The hub joins three things on a vertical servo shaft: the shaft, a belt pulley above and a brake disc below. Heights are from the hub's lower end.

- Shaft: 8 mm, coming from above and ending at 1.7 mm, with a flat 3.5 mm from its axis.
- Pulley: its face bears on the hub at 8.7 mm. Two M3 screws come down through it on a 16.4 mm circle, opposite each other.
- Disc: 3 mm thick, from 0.45 to 3.45 mm. Its hole is an 18.08 mm square with the corners cut to 23.08 mm diameter, and it must float freely along the hub.

The fitter slides the hub along the shaft to a gauge before locking it, and fits the brake afterwards. The motor peaks at 0.95 N m, all of it through the hub to the pulley; the brake holds 0.5 N m. Dry, indoors. We make 4,000 a year.

Square bar already has nearly the right section, so the hub is milled from free-cutting steel and blackened. The square is 18 mm with its corners rounded to 23 mm, 0.04 mm a side inside the disc's hole, so the disc has little play and still slides.

The bore runs right through at 8.02 mm. A blind bore would fix the height; this one lets the hub move to its gauge.

Two M4 set screws at 90° lock it, one on the flat and one beside it. They stand at 5.7 mm: the thread's lower edge, 3.7 mm, is just above the disc, and 1 mm of metal stays below the pulley.

The two M3 threads lie on the square's diagonal, where there is most metal: 2.7 mm to the bore and 1.7 mm to the flats. At peak they share 0.95 / 0.0082 = 116 N.

The part in FreeCAD (millimetres):

```python
"""Brake hub. Bored through, so that it slides on the shaft to its gauged height. Its set screws stand above the brake disc, and are tightened before the brake is fitted."""

import math
import FreeCAD as App
import Part
from FreeCAD import Vector

SEAM_Z = 274
SERVO_100_SHAFT = 8
LIFT_BELT_Z = 263
BELT_FLOAT = 0.5  # a pulley's teeth reach this far beyond each edge of its belt
PULLEY_FLANGE_T = 1
STAKE_H = 0.5
SLIP = 0.02
HUB_SQUARE = 18
HUB_ROUND = 23
HUB_END = 21.7
HUB_SCREW_Z = 5.7
HUB_PCD = 16.4
LEAD_IN = 0.4
DOWN = Vector(0, 0, -1)


def polar(r, angle):
    return r * math.cos(math.radians(angle)), r * math.sin(math.radians(angle))


def circle_of(pcd, count, start=0):
    return [polar(pcd / 2, start + 360 * k / count) for k in range(count)]


HUB_HOLES = circle_of(HUB_PCD, 2, 135)


def drilled(shape, place, d, depth, direction=DOWN):
    return shape.cut(Part.makeCylinder(d / 2, depth, place, direction))


def seat(shape, place, d, depth):
    """A bored seat with its lead-in."""
    shape = drilled(shape, place, d, depth)
    return shape.cut(Part.makeCone(d / 2 + LEAD_IN, d / 2, LEAD_IN, place, DOWN))


PULLEY_STEP = PULLEY_FLANGE_T + STAKE_H  # a step for a flange, before its rim is staked over it
HUB_Z = SEAM_Z - HUB_END
HUB_H = LIFT_BELT_Z - BELT_FLOAT - PULLEY_STEP - HUB_Z

square = Part.makeBox(HUB_SQUARE, HUB_SQUARE, HUB_H, Vector(-HUB_SQUARE / 2, -HUB_SQUARE / 2, 0))
hub = Part.makeCylinder(HUB_ROUND / 2, HUB_H).common(square)
hub = seat(hub, Vector(0, 0, HUB_H), SERVO_100_SHAFT + SLIP, HUB_H)
hub = drilled(hub, Vector(HUB_SQUARE / 2, 0, HUB_SCREW_Z), 4, HUB_SQUARE / 2, Vector(-1, 0, 0))
hub = drilled(hub, Vector(0, HUB_SQUARE / 2, HUB_SCREW_Z), 4, HUB_SQUARE / 2, Vector(0, -1, 0))
for x, y in HUB_HOLES:
    hub = drilled(hub, Vector(x, y, HUB_H), 3, HUB_H)

result = hub.removeSplitter()
Part.show(result)
```
